A palm-sized toy stores a child's push in a rotor that needs an inertia of at least 1.8e-6 kg m² but may weigh no more than 20 g, turns at up to 12,700 rpm and survives falls of 850 mm. From the rotor's underside upward, a vertical shaft offers a 2.02 mm ground seat that ends under a 3 mm shoulder at 4.0; a fixed cover lies 0.8 below, a 5 mm bearing boss comes down on the centre line to 5.5, and the surrounding dome leaves a radius of 14.7 at a height of 5.8 once the rotor has risen by its 0.4 of float. The yearly need is 200,000.

Mass counts most at the rim, so the metal is put there. The disc is 28 across and 5.8 high, with a 17 recess from above that leaves a 1.6 web. At 6.8 g/cm³ it weighs 17.8 g and has an inertia of 2.1e-6 kg m². A solid disc would weigh about 24 g and break the limit.

The recess also makes room for the bearing boss. A hub in it, 5 across and 4.0 high, meets the shaft's shoulder and gives the press fit its length.

At 200,000 a year the shape is pressed and sintered in steel; turning would cut away a quarter of each blank. The rim's chamfers end in 0.2 lands, so that the punches have no feather edges, and the web's corners have a radius of 0.5. The bore is reamed to 2.0, for 0.02 of interference. Speed is no problem: 18.6 m/s at the rim gives about 2.4 MPa.

The model, in CadQuery:

```python
"""Flywheel disc."""

import cadquery as cq

LEAD_IN = 0.3
FIT = 0.1
DISC_D, DISC_H, DISC_WEB, DISC_RECESS_D = 28, 5.8, 1.6, 17
DISC_HUB_D, DISC_HUB_H, DISC_BORE_D = 5, 4, 2
DISC_CHAMFER, DISC_LAND, DISC_ROOT_R = 0.5, 0.2, 0.5


def flywheel_disc():
    """Each edge of the rim has a chamfer that ends in a land, for the punches."""
    edge, face = DISC_D / 2 - DISC_LAND, DISC_D / 2 - DISC_LAND - DISC_CHAMFER
    return (
        cq.Workplane("XZ")
        .polyline([
            (DISC_BORE_D / 2, 0),
            (face, 0),
            (edge, DISC_CHAMFER),
            (DISC_D / 2, DISC_CHAMFER),
            (DISC_D / 2, DISC_H - DISC_CHAMFER),
            (edge, DISC_H - DISC_CHAMFER),
            (face, DISC_H),
            (DISC_RECESS_D / 2, DISC_H),
            (DISC_RECESS_D / 2, DISC_WEB),
            (DISC_HUB_D / 2, DISC_WEB),
            (DISC_HUB_D / 2, DISC_HUB_H),
            (DISC_BORE_D / 2 + LEAD_IN, DISC_HUB_H),
            (DISC_BORE_D / 2, DISC_HUB_H - LEAD_IN),
        ])
        .close()
        .revolve(360, (0, 0, 0), (0, 1, 0))
        .edges("%CIRCLE")
        .filter(lambda e: abs(e.Center().z - DISC_WEB) < FIT)
        .fillet(DISC_ROOT_R)
    )


result = flywheel_disc()
```
